A spring cylinder on a robot has to be closed at its rear, and the closure must hold the springs back whenever the rod is unpinned.

- Housing bore 306 mm. Eight M12 threads lie 168 mm from the axis, in four pairs 22° apart.
- Inside, a flat steel piston 294 mm across presses on the closure with 19.4 kN during assembly and service. In normal running it stands clear. Four M10 screw heads stand 10 mm out of its back, within 50 mm across the centre.
- A jack must reach the piston's centre through an opening of at least 60 mm, to push the rod out for pinning.
- A light round cap then covers the opening, on four M6 screws on a 164 mm circle.
- The cylinder swings between two walls, so nothing may reach more than 190 mm from the axis.
- Annual quantity 300, indoor, dusty.

The 19.4 kN looks heavy for a plate, but the piston is nearly as wide as the bore. When the plate bows, contact moves to the piston's rim, only 21 mm inside the circle of the screws that hold it, so there is little bending. On a section through the centre, midway between the pairs, half the load pushes 94 mm out and its screws pull 117 mm out: 9.7 kN × 23 mm = 223 N m on 270 × 12 mm of steel, or 34 MPa. Even about double that at the edge of the centre hole is far below the 235 MPa of S235. Each M12 screw takes 19.4 / 8 = 2.4 kN. A flat 12 mm plate of S235 is enough.

That thickness also gives the cap's M6 screws two diameters of thread, so no nuts are needed where the piston moves.

The centre has a 70 mm hole for the jack, which also clears the piston's screw heads; the 12 mm thickness keeps them 2 mm short of the cap. The outline is a taut band round the screw pairs: it reaches 184 mm at the screws and draws in between them, which clears the walls.

Laser cutting makes the outline, the eight 13.5 mm holes and the centre hole. The four M6 threads are drilled and tapped in a jig, and the plate is painted.

The model, in build123d:

```python
"""End plate."""

import math
from typing import NamedTuple
from build123d import *

PITCH = {3: 0.5, 4: 0.7, 5: 0.8, 6: 1, 8: 1.25, 10: 1.5, 12: 1.75, 16: 2, 20: 2.5, 24: 3, 27: 2}
FINE = 1.5  # pitch of fine threads, of which this plate has none


def polar(radius, angle, centre=(0, 0)):
    return centre[0] + radius * math.cos(math.radians(angle)), centre[1] + radius * math.sin(math.radians(angle))


def circle(d, count, start=0, centre=(0, 0)):
    """Places on a bolt circle."""
    return [polar(d / 2, start + 360 * k / count, centre) for k in range(count)]


END_SCREWS = [polar(168, 90 * k + a) for k in range(4) for a in (-1, -23)]
END_OUTLINE = [(*p, 16) for p in END_SCREWS] + [(*polar(30, 90 * k + 33), 140) for k in range(4)]
CENTRE = ((0, 0),)
CUT = Mode.SUBTRACT


def point(axis, level, at=(0, 0)):
    place = list(at)
    place.insert("XYZ".index(axis), level)
    return Vector(*place)


def plane(axis, level):
    return {"X": Plane.YZ.offset(level), "Y": Plane.XZ.offset(-level), "Z": Plane.XY.offset(level)}[axis]


def hull(outline):
    """The face inside a taut band round the circles (u, v, radius)."""
    if len(outline) == 1:
        return Face(Wire.make_circle(outline[0][2], Plane(outline[0][:2])))
    mu, mv = (sum(c[k] for c in outline) / len(outline) for k in (0, 1))
    ring = sorted(outline, key=lambda c: math.atan2(c[1] - mv, c[0] - mu))
    pairs = list(zip(ring, ring[1:] + ring[:1]))
    normals = [math.degrees(math.atan2(b[1] - a[1], b[0] - a[0]) - math.acos((a[2] - b[2]) / math.dist(a[:2], b[:2]))) for a, b in pairs]
    edges = []
    for (a, b), before, after in zip(pairs, normals[-1:] + normals, normals):
        middle = before + (after - before) % 360 / 2
        edges.append(Edge.make_three_point_arc(*(polar(a[2], t, a) for t in (before, middle, after))))
        edges.append(Edge.make_line(polar(a[2], after, a), polar(b[2], after, b)))
    return Face(Wire(edges))


def polygon(points):
    """The face inside the points; a third number rounds that corner."""
    spots, turns = [Vector(*p[:2]) for p in points], []
    for p, before, here, after in zip(points, spots[-1:] + spots, spots, spots[1:] + spots):
        if len(p) == 2:
            turns.append([here])
            continue
        u, v = (before - here).normalized(), (after - here).normalized()
        half = math.radians(u.get_angle(v)) / 2
        back = p[2] / math.tan(half)
        turns.append([here + u * back, here + (u + v).normalized() * (p[2] / math.sin(half) - p[2]), here + v * back])
    arcs = [Edge.make_three_point_arc(*t) for t in turns if len(t) == 3]
    return Face(Wire([*(Edge.make_line(a[-1], b[0]) for a, b in zip(turns, turns[1:] + turns)), *arcs]))


def prism(axis, outline, a, b, edge=0, mode=Mode.ADD):
    """Extrudes a face, or the hull of circles, from level a to b; edge rounds both rims."""
    face = hull(outline) if isinstance(outline, list) else outline
    solid = Solid.extrude(plane(axis, a) * face, point(axis, b - a))
    if edge:
        rims = solid.edges().group_by(getattr(Axis, axis))
        solid = solid.fillet(edge, rims[0] + rims[-1])
    return add(solid, mode=mode)


def spun(axis, profile):
    """The solid of a profile of (diameter, level) or (diameter, level, corner radius)."""
    half = polygon([(p[0] / 2, *p[1:]) for p in profile])
    across = point(axis, 0, (1, 0))
    return Solid.revolve(Plane((0, 0, 0), across, across.cross(point(axis, 1))) * half, 360, getattr(Axis, axis))


def turned(axis, profile, at=CENTRE, mode=Mode.ADD):
    solid = spun(axis, profile)
    return add([Pos(point(axis, 0, p)) * solid for p in at], mode=mode)


def rod(axis, d, a, b, at=CENTRE, bore=0, mode=Mode.ADD):
    return turned(axis, [(bore, a), (d, a), (d, b), (bore, b)], at, mode)


class Seat(NamedTuple):
    """A milled round face or recess. With fit it is a bore H7 with a lead-in chamfer."""
    name: str
    axis: str
    d: float
    top: float
    floor: float
    at: tuple = CENTRE
    fit: bool = False


class Flat(NamedTuple):
    """A milled face or pocket inside the hull of circles."""
    name: str
    axis: str
    outline: list
    top: float
    floor: float


class Holes(NamedTuple):
    """Drilled, reamed or tapped holes, full size from top to floor."""
    name: str
    axis: str
    d: float
    top: float
    floor: float
    at: tuple = CENTRE
    kind: str = "drill"
    fine: bool = False

    @property
    def pitch(self):
        return FINE if self.fine else PITCH.get(self.d, 0)

    @property
    def drill(self):
        return {"ream": round(self.d - 0.2, 1), "tap": self.d - self.pitch}.get(self.kind, self.d)

    @property
    def drilled(self):
        """Depth to the drill's shoulder."""
        return abs(self.top - self.floor) + (2 * self.pitch if self.kind == "tap" else 0)


class Jigged(NamedTuple):
    """Tapped or reamed holes down the z of a place, drilled in a jig."""
    name: str
    place: Location
    d: float
    depth: float
    at: tuple = CENTRE
    fine: bool = False
    kind: str = "tap"

    @property
    def holes(self):
        return Holes(self.name, "Z", self.d, 0, -self.depth, self.at, self.kind, self.fine)


LEAD_IN, DRILL_POINT = 0.8, 0.3  # chamfer of a fitting bore; a 118 degree point's length in diameters


def swept(cut):
    """The solids that a machined feature takes away."""
    if isinstance(cut, Jigged):
        return [cut.place * solid for solid in swept(cut.holes)]
    down = math.copysign(1, cut.floor - cut.top)
    if isinstance(cut, Flat):
        return [Solid.extrude(plane(cut.axis, cut.top) * hull(cut.outline), point(cut.axis, cut.floor - cut.top))]
    if isinstance(cut, Seat):
        mouth = [(cut.d + 2 * LEAD_IN, cut.top), (cut.d, cut.top + down * LEAD_IN)] if cut.fit else [(cut.d, cut.top)]
        profile = [*mouth, (cut.d, cut.floor), (0, cut.floor)]
    else:
        end = cut.top + down * cut.drilled
        pilot = [(cut.drill, cut.floor), (cut.drill, end)] if cut.kind == "tap" else []
        profile = [(cut.d, cut.top), (cut.d, cut.floor), *pilot, (0, end + down * DRILL_POINT * cut.drill)]
    solid = spun(cut.axis, [(0, cut.top), *profile])
    return [Pos(point(cut.axis, 0, p)) * solid for p in cut.at]


def machine(cuts):
    """Takes the machined features off the part in hand."""
    if cuts:
        add([solid for cut in cuts for solid in swept(cut)], mode=CUT)


def make_plate(outline, thick, holes=(), windows=()):
    """A flat cut piece on z = 0; holes are (diameter, places)."""
    with BuildPart() as plate:
        prism("Z", outline, 0, thick)
        for d, places in holes:
            rod("Z", d, 0, thick, places, mode=CUT)
        for window in windows:
            prism("Z", window, 0, thick, mode=CUT)
    return plate.part


END_CAP_SCREWS = circle(164, 4, 65)
END_PLATE = 12
END_PLATE_CUTS = [Jigged("cap screws", Pos(0, 0, END_PLATE), 6, END_PLATE + 3, END_CAP_SCREWS)]


def end_plate_blank():
    return make_plate(END_OUTLINE, END_PLATE, [(13.5, END_SCREWS), (70, CENTRE)])


blank = end_plate_blank()
cuts = END_PLATE_CUTS

with BuildPart() as plate:
    add(blank)
    machine(cuts)

result = plate.part
```
